Each end of a landing skid on our delivery drone stands on an upright foot. Design the piece that joins the skid's end to the rubber boot below it.

Heights are from the ground. The skid is a horizontal carbon tube, 18 mm outside, with its axis at 55 mm; its cut end stops 11 mm from the foot's vertical axis. The boot is 23 mm across. Its shoulder lies at 28 mm, and above that a plug rises another 12 mm into your part, 16.5 mm across at the shoulder and tapering to 16.2 mm near its top. Both joints may be permanent.

In a hard landing 140 N comes up through the boot. Water and grit must not get into the skid from its end. The foot sees wet pads, sun and −20 to 50 °C. 1,600 are needed each year.

The foot has to turn a vertical push into a horizontal tube and keep that tube's end shut. At 1,600 a year it is moulded in PA6-GF30, parted through the skid's axis, with one slide for the skid's socket.

The post is 23 mm across at the skid and tapers both ways for draft. Its bore is open below and starts at 16.6 mm, an easy fit for the boot's plug with adhesive. Coring it right up to a 2.5 mm top keeps its walls near 3 mm and avoids sink marks there. Where the sleeve runs into the post, a lump about 6 mm thick stays on each side of the bore, and a slight sink may show. The post rises to 101 mm, with a rounded top.

A 22 mm sleeve reaches 32 mm from the axis and holds 21 mm of skid. The tube's end meets a closed wall, about 3 mm thick. For draft the socket widens from 18.1 mm there to 18.5 mm at its mouth, so the skid must be bonded in with adhesive all round: that shuts the gap to water and keeps the foot from turning or pulling off. The landing load acts 21.5 mm from the middle of that grip, which makes 140 × 21.5 = 3,010 N mm. The pressure in the socket is then 140 / (18 × 21) + 6 × 3,010 / (18 × 21²) = 2.6 MPa at most.

CAD program (build123d, mm):

```python
"""Foot post. The skid's axis is x."""

import math
from build123d import *

SKID_D = 18
SKID_Z = 55
POST_D, POST_TOP, POST_Z, POST_BORE, POST_SLEEVE, POST_REACH, POST_SEAT = 23, 101, 28, 16.5, 22, 32, 11


def tan(degrees):
    return math.tan(math.radians(degrees))


def peg(d, z0, z1, draft=0.0, at=(0, 0)):
    """A round of diameter d at z0 that narrows by its draft toward z1."""
    plane, length = Plane((*at, z0), z_dir=(0, 0, 1 if z1 > z0 else -1)), abs(z1 - z0)
    return Solid.make_cone(d / 2, d / 2 - length * tan(draft), length, plane) if draft else Solid.make_cylinder(d / 2, length, plane)


def rod(d, a, b):
    return Solid.make_cylinder(d / 2, (Vector(b) - Vector(a)).length, Plane(a, z_dir=Vector(b) - Vector(a)))


def outline(points, plane=Plane.XY):
    return Face(Wire.make_polygon([plane.from_local_coords(p) for p in points]))


def turned(points):
    """A profile of (radius, z) turned about z."""
    return Solid.revolve(outline(points, Plane.XZ), 360, Axis.Z)


def post_room(more=0.0):
    return peg(POST_BORE + 0.1 + 2 * more, POST_Z - SKID_Z - 1, POST_TOP - SKID_Z - 2.5 + more, 0.5)


def post_socket():
    return Solid.make_cone(SKID_D / 2 + 0.05, SKID_D / 2 + 0.05 + 50 * tan(0.5), 50, Plane((POST_SEAT, 0, 0), z_dir=(1, 0, 0)))


low, high = POST_Z - SKID_Z, POST_TOP - SKID_Z
with BuildPart() as post:
    add(turned([(0, low), (POST_D / 2 - 0.6, low), (POST_D / 2, 0), (POST_D / 2 - 1.3, high), (0, high)]))
    fillet(post.edges().sort_by(Axis.Z)[-1], 2)
    add(rod(POST_SLEEVE, (0, 0, 0), (POST_REACH, 0, 0)))
    add([post_room(), post_socket()], mode=Mode.SUBTRACT)

result = post.part
```
